- The body-side half of the casing round a robot's upper arm; 60 a year, for left and right arms that mirror each other.
- Datum: shoulder axis, on the inner face of the 5 mm arm plate. "In" is toward the body.
- On the plate: a 42 mm flange, 5 mm in, then a 19 mm shaft that goes on into the body. The shell is slid over that shaft.
- Outer cover: meets this part 6 mm out. The outline there is 72 wide at the axis, 64 at 110 below, 50 at 222 below, with a round top 36 above.
- Plate holes, 3.4 mm, at 60 and 190 below the axis. M3 threads in the cover start at the plate's outer face.
- Forearm casing begins 223 below.
- Body: 15 mm in; the arm swings past it.
- Visible, and handled by visitors. The plate carries the arm's loads.

This shell covers and gets touched, but carries little, so 2 mm of sintered PA12 is enough. It is tough, and curved skin and screw bosses come in one piece without a mould, which suits 60 a year.

The outer face lies 12 mm in from the plate. That leaves 5 mm between flange and inner wall, and 3 mm between the arm and the body it swings past. A 20 mm hole lets the shell slide over the 19 mm shaft on assembly.

Two 10 mm bosses stand on the plate at its holes. Each has a 6.2 mm recess from the body side that leaves 3 mm under the screw head. An M3 x 12 then passes 3 mm of shell and 5 of plate and bites 4 mm into the cover. All heads face the body, out of sight.

The top is closed and the lower end open for the plate. The shape is symmetrical front to back, so one part fits both arms.

CAD program (build123d, mm):

```python
"""Upper arm shell. z runs up from the shoulder axis. y = 0 is the parting with the outer cover, 6 outside the plate's inner face, and the body lies toward -y."""

from bisect import bisect
from itertools import accumulate
from math import atan2, cos, hypot, pi, radians, sin, tan
from build123d import *

FRONT = -1
Y = Vector(0, 1, 0)
Z = Vector(0, 0, 1)
CLEAR = {3: 3.4, 4: 4.5, 5: 5.5, 6: 6.6}  # ISO 273 medium
INSERT_LENGTH = {3: 5, 4: 6}  # heat-set inserts, in a hole of d + 1
SEAM = 0.4  # half_net's usual gap at the parting; this shell stops 0.2 short of it
ARM_WALL = 2
UPPER_ARM_ROWS = [(-222, 25, 17, 5, 7, 3), (-200, 27, 18, 5, 9, 3), (-110, 32, 18, 5, 10, 3), (-30, 36, 18, 5, 10, 3), (0, 36, 18, 5, 10, 3),
                  (18, 31, 18, 5, 10, 3), (30, 21, 17, 4, 8, 3), (36, 9, 14, 3, 5, 2.5)]
ARM_X = 204
SHOULDER_D = 19
ARM_PLATE_IN = 198
ARM_PLATE_T = 5
UPPER_ARM_SCREWS = (-60, -190)


def eased(rows, count):
    """count rows on curves that pass through the given ones and never overshoot them."""
    moves = [Vector(b[0] - a[0], b[1] - a[1], max(b[2] - a[2], b[4] - a[4], key=abs)) for a, b in zip(rows, rows[1:])]
    steps = [move.length ** 0.5 for move in moves]
    rates = [[(v - u) / h for u, v in zip(a, b)] for a, b, h in zip(rows, rows[1:], steps)]
    slopes = [rates[0], *([2 * p * q / (p + q) if p * q > 0 else 0 for p, q in zip(a, b)] for a, b in zip(rates, rates[1:])), rates[-1]]
    run, out = [0, *accumulate(steps)], []
    for i in range(count):
        s = i * run[-1] / (count - 1)
        k = min(bisect(run, s), len(steps)) - 1
        t, h = (s - run[k]) / steps[k], steps[k]
        out.append([(1 + 2 * t) * (1 - t) ** 2 * a + t * (1 - t) ** 2 * h * p + t * t * (3 - 2 * t) * b + t * t * (t - 1) * h * q
                    for a, b, p, q in zip(rows[k], rows[k + 1], slopes[k], slopes[k + 1])])
    return out


def quarter(half, depth, fullness, lean, count):
    """Points (x, y) of a quarter outline from the parting to the middle, closer together round the corner. The side leans in by lean."""
    fine = []
    for k in range(241):
        c, s = cos(k * pi / 480), sin(k * pi / 480)
        r = (abs(c) ** fullness + s ** fullness) ** (-1 / fullness)
        fine.append(((half - lean * depth * r * s) * r * c, depth * r * s))
    headings = [atan2(a[0] - b[0], b[1] - a[1]) for a, b in zip(fine, fine[1:])]
    lengths = list(accumulate(hypot(b[0] - a[0], b[1] - a[1]) for a, b in zip(fine, fine[1:])))
    run = [0, *(length / lengths[-1] + 0.3 * (heading - headings[0]) for length, heading in zip(lengths, headings))]
    spots = [(bisect(run, s := run[-1] * k / count) - 1, s) for k in range(count)]
    return [tuple(u + (v - u) * (s - run[i]) / (run[i + 1] - run[i]) for u, v in zip(fine[i], fine[i + 1])) for i, s in spots] + [(0, depth)]


def half_net(rows, side, draft=0, gap=SEAM, along=40, across=12):
    """The net of points on the front or the rear half of a body that stands along z and parts at y = 0."""
    net = []
    for z, half, *shape in eased(rows, along):
        depth, fullness = shape[:2] if side == FRONT else shape[2:]
        points = quarter(half, depth - gap, fullness, tan(radians(draft)) * min((fullness - 2) / 2, 1), across)
        net.append([Vector(-side * x, side * (y + gap), z) for x, y in [(-x, y) for x, y in points] + points[-2::-1]])
    return net


def run_at(points, k):
    """The direction of a line of points at its k-th."""
    if k in (0, len(points) - 1):
        way = 1 if k == 0 else -1
        return (points[k + way] * 4 - points[k] * 3 - points[k + 2 * way]).normalized() * way
    return (points[k + 1] - points[k]).normalized() + (points[k] - points[k - 1]).normalized()


def slid(row, towards, axis, level):
    """The points of row, each moved along the line to its neighbour until it lies at level along axis."""
    return [p + (q - p) * ((level - p.dot(axis)) / (q - p).dot(axis)) for p, q in zip(row, towards)]


def inset(net, wall, ends=("cut", "cut"), parting=True, axis=Z):
    """The net that lies wall further in, square to the surface. Its rows follow each other along axis; an end is "cut" level, "shut" by a flat cap or "free"."""
    columns = list(zip(*net))
    inner = [[p - run_at(row, j).cross(run_at(columns[j], i)).normalized() * wall for j, p in enumerate(row)] for i, row in enumerate(net)]
    for end, way, how in zip((0, -1), (1, -1), ends):
        level = net[end][0].dot(axis) + way * wall * (how == "shut")
        if how == "cut":
            inner[end] = slid(inner[end], inner[end + way], axis, level)
        if how == "shut":
            while min((p.dot(axis) - level) * way for p in inner[end + way]) < 0.02:
                del inner[end]
            inner[end] = [p + axis * (level - p.dot(axis)) for p in inner[end]]
    for row in inner if parting else ():
        row[0], row[-1] = slid((row[0], row[-1]), (row[1], row[-2]), Y, net[0][0].Y)
    return inner


def between(a, b, c, t):
    """The point at t of the way from a to b, on the parabola through a, b and c."""
    h, k = (b - a).length, (c - b).length
    return a + (b - a) * t + ((c - b) / k - (b - a) / h) * (t * (t - 1) * h * h / (h + k))


def ribs(net):
    """A spline through each row. Three more at each end keep a loft through them from curling there."""
    first, last = ([[between(*points, t) for points in zip(*rows)] for t in (0.04, 0.16, 0.45)] for rows in (net[:3], net[:-4:-1]))
    return [Edge.make_spline(row, parameters=list(range(len(row)))) for row in (net[0], *first, *net[1:-1], *last[::-1], net[-1])]


def skin(net):
    """The smooth face through a net, and its edges: first row, last row, first column, last column."""
    face = Shell.make_loft([Wire([rib]) for rib in ribs(net)]).face()
    i, j = len(net) // 2, len(net[0]) // 2
    return face, [face.edges().sort_by_distance(p)[0] for p in (net[0][j], net[-1][j], net[i][0], net[i][-1])]


def layer(net, top, bottom, ends=("cut", "cut"), **how):
    """The wall that lies between two depths under a net."""
    nets = [inset(net, depth, ends, **how) if depth else net for depth in (top, bottom)]
    (outer, outer_edges), (inner, inner_edges) = map(skin, nets)
    faces = [outer, inner]
    for k, pair in enumerate(zip(outer_edges, inner_edges)):
        if k < 2 and ends[k] == "shut":
            chords = [Edge.make_line(n[-k][0], n[-k][-1]) for n in nets]
            faces += [Face(Wire([edge, chord])) for edge, chord in zip(pair, chords)]
            pair = chords
        faces.append(Face.make_surface_from_curves(*pair))
    return Solid(Shell(faces)).fix()


def rods(starts, way, d, length, mode=Mode.ADD):
    add([Solid.make_cylinder(d / 2, length, Plane(Vector(start), z_dir=way)) for start in starts], mode=mode)


def holes(starts, way, d, depth):
    rods(starts, way, d, depth, Mode.SUBTRACT)


def insert_holes(starts, way, d):
    holes(starts, way, d + 1, INSERT_LENGTH[d] + 2)


ARM_ENDS = ("cut", "shut")
PLATE_INNER, PLATE_OUTER = ARM_PLATE_IN - ARM_X, ARM_PLATE_IN + ARM_PLATE_T - ARM_X


def limb_shell(rows, side, screws):
    """One half of a limb, with a boss at each screw that reaches the arm plate."""
    face = PLATE_INNER if side == FRONT else PLATE_OUTER
    add(layer(half_net(rows, side, gap=0.2, along=24, across=8), 0, ARM_WALL, ARM_ENDS))
    for z in screws:
        row = min(eased(rows, 200), key=lambda r: abs(r[0] - z))
        wall = side * (row[2 if side == FRONT else 4] - ARM_WALL / 2)
        rods([(0, face, z)], Y * side, 10 if side == FRONT else 8, abs(wall - face))
    if side == FRONT:
        holes([(0, face, z) for z in screws], -Y, CLEAR[3], 3)
        holes([(0, face - 3, z) for z in screws], -Y, 6.2, 20)
    else:
        insert_holes([(0, face, z) for z in screws], Y, 3)


with BuildPart() as shell:
    limb_shell(UPPER_ARM_ROWS, FRONT, UPPER_ARM_SCREWS)
    holes([(0, 0, 0)], -Y, SHOULDER_D + 1, 30)

result = shell.part
```
